Needed: 400 a year of a small guide that holds a video aerial at a chosen angle behind a quadcopter's camera. The datum is the axis of the spacer that carries it.

- The spacer is a nylon hexagon, 4 mm across flats, lying crosswise between two plates 15 mm apart. It turns with the guide when its end screws are eased.
- The guide is pushed on from the spacer's end by hand and must not slip or rattle on it.
- The aerial is up to 4 mm thick, is tied on by the user, and may lean.
- The guide points rearward, from level to 30° down. Circuit boards begin 7 mm below the axis, and another spacer passes 14 mm behind and below it.
- A 2 N push acts where the aerial is held.
- It may sit in a car at 50 °C.
- The shop has no moulds, and its printer runs stiff plastics only.

A stiff plastic cannot stretch over a hexagon, so the sleeve is slit along its underside into two jaws. Each jaw tip is drawn 0.1 mm into the spacer and springs open as it goes on. The bore clears the hexagon's side and upper corners by 0.1 mm, so only the tips and the top flat bear. Tapered mouths start the spacer by hand.

PETG keeps its stiffness at 50 °C better than PLA, which softens near 60 °C. Whether the jaws relax over a hot summer is to be tested.

The tongue is 8.5 mm wide and 2.7 mm thick, with a 4.8 mm eye 8.5 mm from the axis. The push therefore turns the sleeve with only 2 x 8.5 = 17 N mm. Below a 1 mm land the eye slants rearward, so the aerial can lean. The tongue's far edge swings at 13.1 mm, inside the 14 mm limit.

Wings 14.8 mm wide centre the part between the plates. It prints standing on one wing, so jaws and tongue bend along their layers. The sleeve's end then starts 0.65 mm above the bed and the tongue's side edge 3.15 mm, so both need supports, and the wing's small foot needs a brim.

The model, in CadQuery:

```python
"""Antenna holder. Sleeve along x through the origin; the tongue points to -y, its flat face upward."""

import math
import cadquery as cq

SPACER_AF = 4
SLEEVE_D, SLEEVE_L = 6.8, 13.5
JAW_GRIP = 0.1  # each jaw's tip is drawn so far into the spacer
BORE_PLAY = 0.1  # a side at the bore's corners, so that only the jaws' tips and the top flat bear on the spacer
JAW_DEPTH = 2.8  # the jaws end in a flat so far under the axis
SLEEVE_LEAD, LEAD_ANGLE = 0.3, 20
TONGUE_FACE = 3.2  # from the sleeve's axis
TONGUE_T = 2.7
SEAM_DEPTH = 0.15  # V groove where the tongue meets the sleeve
EYE_LAND, EYE_SLANT = 1, 35  # under its land the eye is relieved rearward, so that the antenna can lean
WING_W, WING_START, WING_L, WING_R = 14.8, 0.7, 2.9, 1.5  # the wings centre the holder between the plates
TONGUE_W, EYE_AT, EYE_D = 8.5, 8.5, 4.8  # the eye guides a linear antenna, which the buyer ties to it
EYE_RELIEF_D = EYE_D - 0.2

flat, corner = SPACER_AF / 2, SPACER_AF / math.sqrt(3)
jaw_tip = corner / 2 - JAW_GRIP / math.cos(math.radians(30))
relief = BORE_PLAY / math.cos(math.radians(30))
lead = 2 * SLEEVE_LEAD / math.tan(math.radians(LEAD_ANGLE))

sleeve = (
    cq.Workplane("YZ")
    .circle(SLEEVE_D / 2)
    .extrude(SLEEVE_L / 2, both=True)
    .intersect(
        cq.Workplane("XY", origin=(0, 0, -JAW_DEPTH))
        .box(WING_W, 2 * SLEEVE_D, JAW_DEPTH + TONGUE_FACE, centered=(True, True, False))
    )
)

tongue = (
    cq.Workplane("XY", origin=(0, 0, TONGUE_FACE))
    .moveTo(WING_W / 2, WING_START)
    .lineTo(WING_W / 2, -WING_L)
    .lineTo(TONGUE_W / 2 + WING_R, -WING_L)
    .tangentArcPoint((TONGUE_W / 2, -WING_L - WING_R), relative=False)
    .lineTo(TONGUE_W / 2, -EYE_AT)
    .threePointArc((0, -EYE_AT - TONGUE_W / 2), (-TONGUE_W / 2, -EYE_AT))
    .lineTo(-TONGUE_W / 2, -WING_L - WING_R)
    .tangentArcPoint((-TONGUE_W / 2 - WING_R, -WING_L), relative=False)
    .lineTo(-WING_W / 2, -WING_L)
    .lineTo(-WING_W / 2, WING_START)
    .close()
    .moveTo(0, -EYE_AT)
    .circle(EYE_D / 2)
    .extrude(-TONGUE_T)
)

slant = math.radians(EYE_SLANT)
eye_relief = cq.Solid.extrudeLinear(
    cq.Face.makeFromWires(
        cq.Wire.makeCircle(EYE_RELIEF_D / 2, cq.Vector(0, -EYE_AT, TONGUE_FACE - EYE_LAND), cq.Vector(0, 0, 1))
    ),
    cq.Vector(0, -math.sin(slant), -math.cos(slant)) * TONGUE_T,
)

half_bore = [(jaw_tip, -SLEEVE_D), (jaw_tip, -flat), (corner + relief, 0), (corner / 2 + relief, flat)]
bore = (
    cq.Workplane("YZ")
    .polyline(half_bore + [(-y, z) for y, z in reversed(half_bore)])
    .close()
    .extrude(WING_W / 2, both=True)
)
seam = (
    cq.Workplane("YZ")
    .moveTo(WING_START, TONGUE_FACE)
    .polygon(4, 2 * SEAM_DEPTH)
    .extrude(WING_W / 2, both=True)
)

# lead-in at each mouth; beyond it the wings stand clear of the spacer
lead_start_d = 2 * (flat - SLEEVE_LEAD) / math.cos(math.radians(30))
mouth_d = 2 * (flat + SLEEVE_LEAD) / math.cos(math.radians(30))
mouth = (
    cq.Workplane("YZ", origin=(SLEEVE_L / 2 - lead, 0, 0))
    .polygon(6, lead_start_d)
    .workplane(offset=lead)
    .polygon(6, mouth_d)
    .workplane(offset=(WING_W - SLEEVE_L) / 2)
    .polygon(6, mouth_d)
    .loft(ruled=True)
)

result = (
    sleeve.union(tongue)
    .cut(cq.Workplane(obj=eye_relief))
    .cut(bore)
    .cut(seam)
    .cut(mouth)
    .cut(mouth.mirror("YZ"))
)
```
